- Job: tie together four arm roots in a small camera drone, carry two circuit boards and roof the battery bay.
- Datum: body centre on the hull's top face; x across, y to the tail, mm.
- Hull below and canopy above share a rim 108 long and 49 wide.
- Arm roots, flush with the datum: 3.3 bores at (±20.6, -29) and (±20.6, 26.2); pilots for 1.4 screws at (±19.7, -24.7) and (±19.7, 22). A hard landing pushes a root sideways with 27 N.
- Flight board: on grommets at (±13.2, -13.4) and (±13.2, 32).
- Video board: screws at (±12.6, -33.6). A heat spreader and pad, 0.7 together when squeezed, lie under it and may reach 90 °C. The spreader's two fins hang down through the frame at x = ±15 to ±15.3, y = -30.2 to -23.6, and its apron, 16 wide, at y = -47.9 to -47.6.
- Canopy posts, 3.5 thick, pass at (±15.5, -45.3) and (±16.6, 45).
- Battery: 19.6 wide, slides in from y = 55 to -9, top 1.1 below the datum.
- Motor leads rise from below to the boards.
- 50,000 a year.

The frame has to hold the arm roots in place while a warm plate lies on it. ABS softens near 90 °C, so I mould it in PC-ABS.

It is a plate 1.3 mm thick at the rim. A 0.3 mm pocket underneath leaves a 1.0 mm web, with full-thickness pads where it bears on the arm roots. Four pegs, 3.2 mm thick and 2.5 mm long, enter the roots' bores and take the 27 N in shear. The screws beside them only hold the frame down.

Bosses under the plate give the 1.4 mm board screws their depth. Two of them also rise 0.7 mm above it, which sets the gap that squeezes the thermal pad.

Large windows let the leads come up after the frame is laid on, and the spreader's fins and apron hang down. Two rails, 1.2 mm wide, cross those windows over the whole battery bay, 0.2 mm above the pack. Their ends are ramped at the door, so the pack does not catch. Short lips inside the hull's side walls and a tab at the nose locate the rim.

CAD program (FreeCAD, mm):

```python
"""Mid frame."""

import math
import FreeCAD as App
import Part
from FreeCAD import Vector

SIDES = (1, -1)
WALL = 1.0
DRAFT = math.tan(math.radians(0.7))
PLAY, LEAD_IN = 0.1, 0.3
PILOT_D = 1.1
CLEAR_D = 1.6
POST_D = 3.4
RIM = [(0, -52), (10, -51.4), (17.5, -48.8), (22, -42), (24.1, -30), (24.6, -15), (24.2, 0), (24, 20), (23.4, 40), (20.5, 51.5), (13, 55.3), (0, 56)]
BELLY_Z = 17.5
HULL_Z = 35.4
FRAME_Z = 36.7
FLOOR_Z = BELLY_Z + WALL
CANOPY_SCREWS = [(15.5, -45.3), (16.6, 45)]
FRONT = dict(post=(20.6, -29), tie=(19.7, -24.7))
REAR = dict(post=(20.6, 26.2), tie=(19.7, 22))
ROOT_Z = HULL_Z
PEG_D = 3.2
PEG_L = 2.5
DAMPER_THREAD = 3.5
VIDEO_Z = FRAME_Z + 0.7
FLIGHT_HOLES = [(13.2, -13.4), (13.2, 32)]
VIDEO_HOLE = (12.6, -33.6)
FRAME_WINDOWS = [[(10.2, -48.6), (10.2, -25.5)], [(10.8, -22.6), (10.8, -10.4)], [(21.2, -8.8), (21.2, 18), (16.4, 18), (16.4, 23), (13.6, 28.5)], [(10, 31), (10, 52.8)]]  # halves
FRAME_SIDE_WINDOWS, FRAME_RIM, FRAME_POCKET = [(13.6, -30.8, 16.4, -23), (16, -20.5, 21.4, -10.6), (12.4, -42, 19.6, -36.6), (12, 35, 20.8, 42), (12, 48, 17.5, 51)], 2.6, 0.3
TRAY_Y = (-9, 55.4)
TRAY_Z = (FLOOR_Z + PLAY, 33.6)
CASE_WALL = 0.7
ROOF_X = (6.4, 7.6)
ROOF_Z = (TRAY_Z[1] + CASE_WALL + 0.2, 36.1)


def both(points):
    return [(side * x, y) for x, y in points for side in SIDES]


def rect(x0, y0, x1, y1):
    return [(x0, y0), (x1, y0), (x1, y1), (x0, y1)]


def corner(before, at, after, r):
    """Start, middle and end of the arc of radius r that rounds a corner."""
    u, v = (before - at).normalize(), (after - at).normalize()
    half = u.getAngle(v) / 2
    middle = (u + v).normalize()
    return at + u * (r / math.tan(half)), at + middle * (r / math.sin(half) - r), at + v * (r / math.tan(half))


def polygon(points):
    """A closed wire through 3D points."""
    return Part.makePolygon(points + points[:1])


def rounded(points, r, z):
    """A face through corners (x, y), all rounded by r."""
    p = [Vector(x, y, z) for x, y in points]
    arcs = [corner(p[i - 1], p[i], p[(i + 1) % len(p)], r) for i in range(len(p))]
    edges = []
    for arc, following in zip(arcs, arcs[1:] + arcs[:1]):
        edges.append(Part.Arc(*arc).toShape())
        edges.append(Part.makeLine(arc[-1], following[0]))
    return Part.Face(Part.Wire(edges))


def outline(half, z, inset=0):
    """A smooth face, symmetric about x = 0, through a half outline."""
    points = [Vector(x, y, z) for x, y in half + [(-x, y) for x, y in half[-2:0:-1]]]
    run = [0.0]
    for a, b in zip(points, points[1:] + points[:1]):
        run.append(run[-1] + (b - a).Length)
    curve = Part.BSplineCurve()
    curve.interpolate(Points=points, PeriodicFlag=True, Parameters=run)
    ways = [curve.tangent(s)[0] for s in run[:-1]]
    points = [p + Vector(-w.y, w.x, 0) * inset for p, w in zip(points, ways)]
    curve = Part.BSplineCurve()
    curve.interpolate(Points=points, PeriodicFlag=True, Parameters=run)
    curve.setNotPeriodic()
    n = len(points)
    marks = [0, 4, len(half) - 4, len(half) - 1, n - len(half) + 4, n - 4, n]
    edges = []
    for a, b in zip(marks, marks[1:]):
        piece = curve.copy()
        piece.segment(run[a], run[b])
        edges.append(piece.toShape())
    return Part.Face(Part.Wire(edges))


def turn(profile, places):
    """A profile (r, z) revolved about upright axes."""
    solids = []
    for x, y in places:
        face = Part.Face(polygon([Vector(x + r, y, z) for r, z in profile]))
        solids.append(face.revolve(Vector(x, y, 0), Vector(0, 0, 1), 360))
    return solids


def boss(places, d, z0, z1, draft=DRAFT, lead=0):
    """Round bosses of diameter d at z0, narrowing toward z1, where lead is the chamfer."""
    r1, back = d / 2 - draft * abs(z1 - z0), math.copysign(lead, z1 - z0)
    return turn([(0, z0), (d / 2, z0), *([(r1 + draft * lead, z1 - back)] if lead else []), (r1 - lead, z1), (0, z1)], places)


def hole(places, d, z0, z1, draft=0, lead=0):
    """Holes from z0 to z1, with a lead-in at z0."""
    down = math.copysign(lead, z1 - z0)
    return turn([(0, z0), (d / 2 + lead, z0), *([(d / 2, z0 + down)] if lead else []), (d / 2 - draft * abs(z1 - z0), z1), (0, z1)], places)


def pilot(places, z0, z1):
    return hole(places, PILOT_D + 0.04, z0, z1, DRAFT, lead=0.2)


def whole(half):
    """An outline from its right half."""
    return half + [(-x, y) for x, y in half[::-1]]


def frame_windows():
    middle = [whole(half) for half in FRAME_WINDOWS]
    return middle + [rect(side * x0, y0, side * x1, y1) for x0, y0, x1, y1 in FRAME_SIDE_WINDOWS for side in SIDES]


def make_mid_frame():
    """Its rim is the band between canopy and hull. Heights count from the ground under the drone's feet: the brief's datum lies at z = HULL_Z."""
    flight, video = both(FLIGHT_HOLES), both([VIDEO_HOLE])
    pegs, ties = both([FRONT["post"], REAR["post"]]), both([FRONT["tie"], REAR["tie"]])
    under, (low, high), first, last = HULL_Z + FRAME_POCKET, ROOF_Z, FRAME_WINDOWS[1][-1][1], TRAY_Y[1]

    lips = outline(RIM, HULL_Z, WALL + 0.3).extrude(Vector(0, 0, -1.5))
    lips = lips.cut(outline(RIM, HULL_Z, 2 * WALL + 0.3).extrude(Vector(0, 0, -1.5)))
    lips = lips.common(Part.makeBox(60, 18, 2, Vector(-30, -6, HULL_Z - 2)))

    frame = outline(RIM, HULL_Z, 0.15).extrude(Vector(0, 0, FRAME_Z - HULL_Z))
    frame = frame.cut(outline(RIM, HULL_Z, FRAME_RIM).extrude(Vector(0, 0, FRAME_POCKET)))

    y0, y1, d = RIM[0][1] + 1.5, RIM[0][1] + 2.5, DRAFT * 1.5
    tab = Part.makeLoft([
        polygon([Vector(x, y, HULL_Z) for x, y in rect(-5, y0, 5, y1)]),
        polygon([Vector(x, y, HULL_Z - 1.5) for x, y in rect(-5 + d, y0 + d, 5 - d, y1 - d)]),
    ], True, True)

    added = lips.Solids + [tab]
    added += boss(flight, POST_D, under, FRAME_Z - DAMPER_THREAD - 0.7)
    added += boss(video, POST_D, under, HULL_Z - 1.7)
    added += boss(video, POST_D, FRAME_Z, VIDEO_Z)
    added += boss(pegs + ties, 4.8, under, ROOT_Z, 0)  # pads that bear on the arms' roots
    added += boss(pegs, PEG_D, ROOT_Z, ROOT_Z - PEG_L, lead=0.5)
    frame = frame.multiFuse(added).removeSplitter()

    frame = frame.cut([rounded(window, 1, HULL_Z).extrude(Vector(0, 0, FRAME_Z - HULL_Z)) for window in frame_windows()])

    rails = []
    for side in SIDES:  # roof rails over the battery, ramped at the door and sunk clear of the flight board's parts
        profile = [(first, low), (last - 3, low), (last, HULL_Z), (last, high), (first, high)]
        face = Part.Face(polygon([Vector(side * ROOF_X[0], y, z) for y, z in profile]))
        rails.append(face.extrude(Vector(side * (ROOF_X[1] - ROOF_X[0]), 0, 0)))
    frame = frame.multiFuse(rails).removeSplitter()

    holes = hole(both(CANOPY_SCREWS), POST_D + 0.4, FRAME_Z, HULL_Z, lead=LEAD_IN)
    holes += hole(ties, CLEAR_D, FRAME_Z, ROOT_Z)
    holes += pilot(flight, FRAME_Z, FRAME_Z - DAMPER_THREAD - 0.7)
    holes += pilot(video, VIDEO_Z, HULL_Z - 1.7)
    return frame.cut(holes).removeSplitter()


result = make_mid_frame()
Part.show(result)
```
